This part closes the top of the left motor nacelle on a foam drone, and is fitted once for good. Datum: motor axis, at the front face of the firewall; x outboard, y aft, z up.

The lower nacelle offers a flat seat at z 1 with corners at (-39, -24), (35, -24), (32, 48), (17, 65), (-16, 65) and (-34, 46); the last four are rounded to 20 mm. A peg, 11 across and 3 high, stands on it at (-25.5, 28). The outer form must run on from below: 62 wide and 31 high from y 10 to 31, 50 wide and 24 high at y -11, with the nose at y -13.

Inside are the firewall, a disc 41 across and 3 thick; the motor, 28 across, ahead of it; and three wire plugs reaching z 15 from y 10 to 28. Four screws come through the firewall on the diagonals, 16.5 from the axis, and their points reach y 7. A wire bundle 5 wide enters from inboard at y 41.5, up to z 14. The firewall pulls forward with 8 N, shared with the lower half. The motor must come out forwards on a cross-shaped mount whose arms lie on the diagonals and narrow from 14 wide, 7 from the axis, to 7.2 at their ends, which have corners rounded to 3 and reach 19.7 from the axis. 2,000 a year.

The cap carries little load but has a free outer form, so it is moulded in bead foam, with draft on the faces that leave the tool.

Its main job is the firewall slot, 3.1 mm wide and 20.6 mm in radius. The wall ahead of the slot takes the cap's half of the thrust. About 4 N on some 140 mm² is 0.03 N/mm², which is little for foam.

Through that wall runs a square way, 31 mm across, whose corners reach 20.3 mm. The mount passes through the corners. The shoulders of its ends stand 15.7 mm above the axis, 0.2 mm higher than the way's roof, so they rub there; the foam gives that much. Behind the slot the hollow has a 17.5 mm radius, which clears the plugs and leaves 13.5 mm of foam above.

A tunnel 7 mm wide, with its roof at z 14.5, lets the wires in. The cap stands 0.2 mm inside the seat's edge, and its 11.3 mm socket drops over the peg, which places it while the glue sets.

CAD program (CadQuery, mm):

```python
"""Left nacelle cap. x runs outboard from the aircraft's midplane, y aft from its nose; the brief's datum lies at (157, 114, 0)."""

import math
import cadquery as cq

DRAFT = 2  # of the foam's pockets
SEAM_DRAFT = 1  # of foam faces that meet at a seam
SEAM = 0.2  # room beside a foam cover
ROOT_LE, TIP_LE, TRAILING = 80, 246, 391
TIP_X = 408
UPPER = 0.06  # height of the upper skin, in chords
LOWER = 0.05  # depth of the lower skin, in chords
EDGE = 3  # thickness of the trailing edge
NACELLE_BLEND = [(0, 1), (12, 1), (22, 1), (28, 0.8), (32, 0.4), (36, 0.12), (40, 0.02), (44, 0)]  # from the motor's axis, share
BLEND_LEAD, BLEND_SWELL = 8, 0.22  # a blend draws the leading edge forward and thickens the section
NACELLE = [(101, 21, -20, 20, 2, 2), (103, 25, -23, 24, 2, 2), (109, 29, -26, 28, 2.1, 2.1), (124, 31, -28, 31, 2.2, 2.2), (145, 31, -28, 31, 2.2, 2.2),
           (170, 28, -25, 27, 2.1, 2.1), (190, 21, -18, 21, 2, 2), (205, 12, -10, 15, 2, 2), (213, 5, -4, 8, 2, 2)]
POWER_WAY = [(28, 147, 15), (50, 147, 16), (62, 148.5, 14), (96, 153.5, 11.5), (124, 155.5, 9.5)]  # floor of the wire groove
MOTOR_X = 157
SEAT_Z, TUNNEL_TOP = 1, 14.5
SEAT = [(118, 90), (192, 90), (189, 162), (174, 179), (141, 179), (123, 160)]
PEG_AT, PEG_D, PEG_H = (131.5, 142), 11, 3
MOUTH_R, THROAT_R, ROOM_R, ROOM_END = 18, 16.5, 17.5, 172
CROSS_WAY = (15.5, 4)  # half side and corner radius of the way by which the driver goes in and the cross comes out
FIREWALL_Y = 114
FIREWALL_D = 41
FIREWALL_T = 3
POINT_ROOM = (13.5, 4.5)  # half width and length of the room for the screws' points


def slope(degrees):
    return math.tan(math.radians(degrees))


def section(y, half, bottom, top, above, below):
    """A rounded outline across the aircraft at y. Both halves lean in from the chord plane, for draft."""
    edges = []
    for high, power in ((top, above), (bottom, below)):
        lean = slope(DRAFT) * abs(high)
        turns = [k * math.pi / 400 for k in range(401)]
        rise = [math.sin(t) ** (2 / power) if 0 < k < 400 else 0 for k, t in enumerate(turns)]
        fine = [cq.Vector((half - lean * r) * math.copysign(abs(math.cos(t)) ** (2 / power), math.cos(t)), y, high * r) for t, r in zip(turns, rise)]
        run = [0]
        for a, b in zip(fine, fine[1:]):
            run.append(run[-1] + (b - a).Length)
        spots = [(sum(r <= s for r in run) - 1, s) for s in [run[-1] * k / 12 for k in range(1, 12)]]
        points = [fine[0], *(fine[i] + (fine[i + 1] - fine[i]) * ((s - run[i]) / (run[i + 1] - run[i])) for i, s in spots), fine[-1]]
        ways = [cq.Vector(-lean, 0, way * high).normalized() * (run[-1] / 12) for way in (1, -1)]
        edges.append(cq.Edge.makeSpline(points, ways, parameters=list(range(13)), scale=False))
    return cq.Wire.assembleEdges(edges)


def faired(rows, steps, count):
    """count rows at even steps, on curves that pass through the given rows and never overshoot them."""
    rates = [[(v - u) / h for u, v in zip(a, b)] for a, b, h in zip(rows, rows[1:], steps)]
    slopes = [rates[0], *([2 * p * q / (p + q) if p * q > 0 else 0 for p, q in zip(a, b)] for a, b in zip(rates, rates[1:])), rates[-1]]
    even = []
    for i in range(count):
        s, k = i * sum(steps) / (count - 1), 0
        while k < len(steps) - 1 and s > steps[k]:
            s, k = s - steps[k], k + 1
        t, h = s / steps[k], steps[k]
        even.append([(1 + 2 * t) * (1 - t) ** 2 * a + t * (1 - t) ** 2 * h * p + t * t * (3 - 2 * t) * b + t * t * (t - 1) * h * q
                     for a, b, p, q in zip(rows[k], rows[k + 1], slopes[k], slopes[k + 1])])
    return even


def streamlined(rows, count):
    """A smooth body through count sections."""
    steps = [math.hypot(b[0] - a[0], 2 * (b[1] - a[1])) for a, b in zip(rows, rows[1:])]
    return cq.Solid.makeLoft([section(*row) for row in faired(rows, steps, count)])


def leading(x):
    return ROOT_LE + (TIP_LE - ROOT_LE) * abs(x) / TIP_X


def fullness(u):
    """The NACA four-digit thickness at the share u of the chord; 1 at the thickest place."""
    return 10 * (0.2969 * math.sqrt(u) - 0.126 * u - 0.3516 * u ** 2 + 0.2843 * u ** 3 - 0.1036 * u ** 4)


def aerofoil(x, blend=0.0, reach=1.0):
    """The wing's section at x. A blend fades out at the share reach of the chord."""
    front, chord = leading(x), TRAILING - leading(x)
    skins = []
    for way, height in ((1, UPPER), (-1, LOWER)):
        high, points = height * chord, []
        for u in [(k / 10) ** 2 for k in range(11)]:
            fade = blend * max(1 - (u / reach) ** 2, 0) ** 2
            points.append(cq.Vector(x, front + chord * u - BLEND_LEAD * fade, way * (high * fullness(u) * (1 + BLEND_SWELL * fade) + EDGE / 2 * u)))
        ways = [cq.Vector(0, 0, way * high * 0.297 * (1 + BLEND_SWELL * blend)), cq.Vector(0, 0.2 * chord, way * (0.2 * EDGE / 2 - 0.485 * high))]
        skins.append(cq.Edge.makeSpline(points, ways, parameters=list(range(11)), scale=False))
    return cq.Wire.assembleEdges([*skins, cq.Edge.makeLine(skins[0].endPoint(), skins[1].endPoint())])


def nacelle():
    """The left nacelle with the stretch of wing that blends into it."""
    stations = [(-x, share) for x, share in NACELLE_BLEND[:0:-1]] + NACELLE_BLEND
    wing = cq.Solid.makeLoft([aerofoil(MOTOR_X + x, share, 0.45) for x, share in stations])
    body = cq.Workplane(obj=streamlined(NACELLE, 20)).translate((MOTOR_X, 0, 0))
    return cq.Workplane(obj=wing).union(body)


def pocket(x0, x1, y0, y1, floor):
    """Room that opens downward from its floor to the chord plane."""
    spread = 2 * floor * slope(DRAFT)
    return (
        cq.Workplane("XY", origin=((x0 + x1) / 2, (y0 + y1) / 2, 0))
        .rect(x1 - x0 + spread, y1 - y0 + spread)
        .extrude(floor, taper=DRAFT)
    )


def cross_way(start, length):
    """The square way through the nacelle's throat, along the motor's axis."""
    half, r = CROSS_WAY
    wide = half * (1 + slope(DRAFT))
    return (
        cq.Workplane("XZ", origin=(MOTOR_X, start, 0))
        .polyline([(half, -half), (wide, 0), (half, half), (-half, half), (-wide, 0), (-half, -half)])
        .close()
        .extrude(-length)
        .edges("|Y and (<Z or >Z)")
        .fillet(r)
    )


def motor_room():
    """The left nacelle's hollow: mouth, throat, firewall slot, room for the screws' points, and the speed controller's room.
    The slot's front wall bears the thrust."""
    rim, front, rear, lean = FIREWALL_D / 2 + 0.1, FIREWALL_Y - 0.05, FIREWALL_Y + FIREWALL_T + 0.05, 5 * slope(DRAFT)
    nose = NACELLE[0][0]
    half, length = POINT_ROOM
    return (
        cq.Workplane("XY", origin=(MOTOR_X, 0, 0))
        .polyline([(0, nose - 6), (MOUTH_R, nose - 6), (MOUTH_R, nose + 1), (THROAT_R, front - lean), (rim, front), (rim, rear), (ROOM_R, rear + lean),
                   (ROOM_R - 1, ROOM_END - 12), (ROOM_R - 8, ROOM_END - 2), (0, ROOM_END)])
        .close()
        .revolve(360, (0, 0, 0), (0, 1, 0))
        .union(cross_way(nose - 5, FIREWALL_Y + 6 - nose))
        .union(pocket(MOTOR_X - half, MOTOR_X + half, rear - 1, rear + length, half))
    )


rim = cq.Workplane("XY").polyline(SEAT).close().offset2D(-SEAM, "intersection").val()
plan = cq.Sketch().face(rim).vertices("not <Y").fillet(20 - SEAM).reset()
seat = cq.Workplane("XY", origin=(0, 0, SEAT_Z)).placeSketch(plan).extrude(40, taper=SEAM_DRAFT)
peg_hole = cq.Workplane("XY", origin=(*PEG_AT, SEAT_Z - 1)).circle(PEG_D / 2 + SEAM).extrude(PEG_H + 1.3, taper=3)
y = POWER_WAY[-1][1]
cap = (
    nacelle()
    .intersect(seat)
    .cut(motor_room())
    .cut(peg_hole)
    .cut(pocket(SEAT[0][0], MOTOR_X - 7, y - 3.5, y + 3.5, TUNNEL_TOP))  # the power wires' tunnel
)

result = cap
```
